700,000 a year of this sheet go into the rotor packs of a ten-pole servo motor; a pack is 70 mm long.

- Job: carry the magnets' field and pass their torque to the shaft.
- Datum: rotor axis, first pole on +X, the others every 36°.
- Magnets: ten rows, flat underneath with 0.3 mm bevels along the lower edges, 12.2 mm wide and 3 mm thick at the middle, with their outside at radius 24. They are glued on, and must sit at the right angle while the glue sets.
- Shaft: steel, 24.05 h6, with no key. Peak torque is 22.8 Nm.
- Rings at the pack's ends touch it only inside radius 15.5, and leave 0.5 mm free beyond.
- The pack goes on to the shaft warm and in one piece, with its sheets in line.

The sheet is 0.5 mm M400-50A from a progressive die, the same kind of strip that a stator uses. Ten flats, 21 mm from the axis, take the magnets. Between them stand ribs 0.8 mm high, which leave pockets 12.4 mm wide: each magnet drops in with 0.1 mm a side and can't creep while the glue sets.

The bore is 24 H7, shaved in the die, so the pack is 0.016 to 0.05 mm tight on its shaft. Peak torque needs 3 MPa at friction 0.12. Even the narrow ring of iron inside the holes gives about 20 MPa at the loosest fit, so a key would only weaken the shaft.

Five half-sheared bumps, 2 mm across and 0.25 mm high, press into the sheet ahead. They line the sheets up and make one pack in the die, with no welding. They lie at radius 17.5, where the end rings stand clear. With bumps on every sheet, each pack would also lock on to the one stamped before it. So in the foremost sheet of each pack, one in 140, the die punches 2 mm holes right through in place of the five bumps, and the bumps of the sheet behind press into them. The program draws the sheet that makes up the other 139; with `FOREMOST` set to True it draws the foremost. Ten 4 mm holes lighten the sheet a little.

The part in CadQuery (millimetres):

```python
"""Rotor lamination."""

import math
import cadquery as cq

SHEET = 0.5
POLES = 10
ROTOR_FLAT = 21
MAGNET_W = 12.2
MAGNET_PLAY = 0.1
ROTOR_BORE = 24
ROTOR_HOLE_R, ROTOR_HOLE_D, ROTOR_RIB_H, ROTOR_CORNER_R = 16.2, 4, 0.8, 0.25
LOCK_R, LOCK_D, LOCK_H, LOCKS = 17.5, 2, 0.25, 5  # half-sheared interlocks, by which the die clocks the sheets and joins them to a pack
LOCK_SPOTS = [(LOCK_R, 180 / POLES + k * 360 / LOCKS) for k in range(LOCKS)]
FOREMOST = False  # True for the first sheet of each pack: holes for bumps, so that it can't lock on to the pack before


def polar(r, angle):
    return r * math.cos(math.radians(angle)), r * math.sin(math.radians(angle))


def rotor_outline():
    """Ten flats for the magnets, with a locating rib at each corner."""
    half = MAGNET_W / 2 + MAGNET_PLAY
    pole = [(ROTOR_FLAT + ROTOR_RIB_H, -half), (ROTOR_FLAT, -half), (ROTOR_FLAT, half), (ROTOR_FLAT + ROTOR_RIB_H, half)]
    return [polar(math.hypot(x, y), math.degrees(math.atan2(y, x)) + k * 360 / POLES) for k in range(POLES) for x, y in pole]


lamination = (
    cq.Workplane("XY")
    .polyline(rotor_outline())
    .close()
    .extrude(SHEET)
    .edges("|Z")
    .fillet(ROTOR_CORNER_R)
    .faces(">Z")
    .workplane(origin=(0, 0, 0))
    .hole(ROTOR_BORE)
    .polarArray(ROTOR_HOLE_R, 0, 360, POLES)
    .hole(ROTOR_HOLE_D)
)

locks = (
    cq.Workplane("XY")
    .pushPoints([polar(*spot) for spot in LOCK_SPOTS])
    .circle(LOCK_D / 2)
    .extrude(SHEET if FOREMOST else LOCK_H)
)
lamination = lamination.cut(locks)
if not FOREMOST:
    lamination = lamination.union(locks.translate((0, 0, SHEET)))

result = lamination
```
